A switch inside a cabinet is turned by a handle outside, through a 30 mm hole in the side wall, which is 1.5 mm sheet. We want a piece on the inside of the wall that stiffens the sheet round this hole and spreads the load of three M5 screws, which also hold a cover outside. The screws lie on a 72 mm circle about the hole's centre, at 20°, 140° and 260°. A metal coupling sleeve, 28 mm in diameter, turns in the hole and passes through the piece. It must not rub. The air is that of an indoor switch room. Volume is 20,000 a year.

A plain ring of sheet steel is enough, since the wall is flat and the piece only backs it. I make it 88 mm across and 1.2 mm thick. That leaves just over 5 mm of metal outside each screw hole and ties the three screws together round the opening.

The bore is 29 mm, half a millimetre clear of the sleeve all round and slightly smaller than the wall's hole, so the sheet's cut edge stays away from the turning part. The screw holes are 5.5 mm for M5.

Outline, bore and holes are blanked and pierced in one stroke of a compound die, which keeps them true to each other. Zinc plating is protection enough indoors.

The model, in CadQuery:

```python
"""Flat disc."""

from math import cos, radians, sin
import cadquery as cq

DISC_D = 88
DISC_T = 1.2
DISC_BORE = 29
DISC_PCD = 72
DISC_HOLE = 5.5


def polar(r, angle):
    return r * cos(radians(angle)), r * sin(radians(angle))


DISC_HOLES = [polar(DISC_PCD / 2, 20 + 120 * k) for k in range(3)]  # for screws in the cabinet's wall

result = (
    cq.Workplane("XY")
    .circle(DISC_D / 2)
    .circle(DISC_BORE / 2)
    .pushPoints(DISC_HOLES)
    .circle(DISC_HOLE / 2)
    .extrude(DISC_T)
)
```
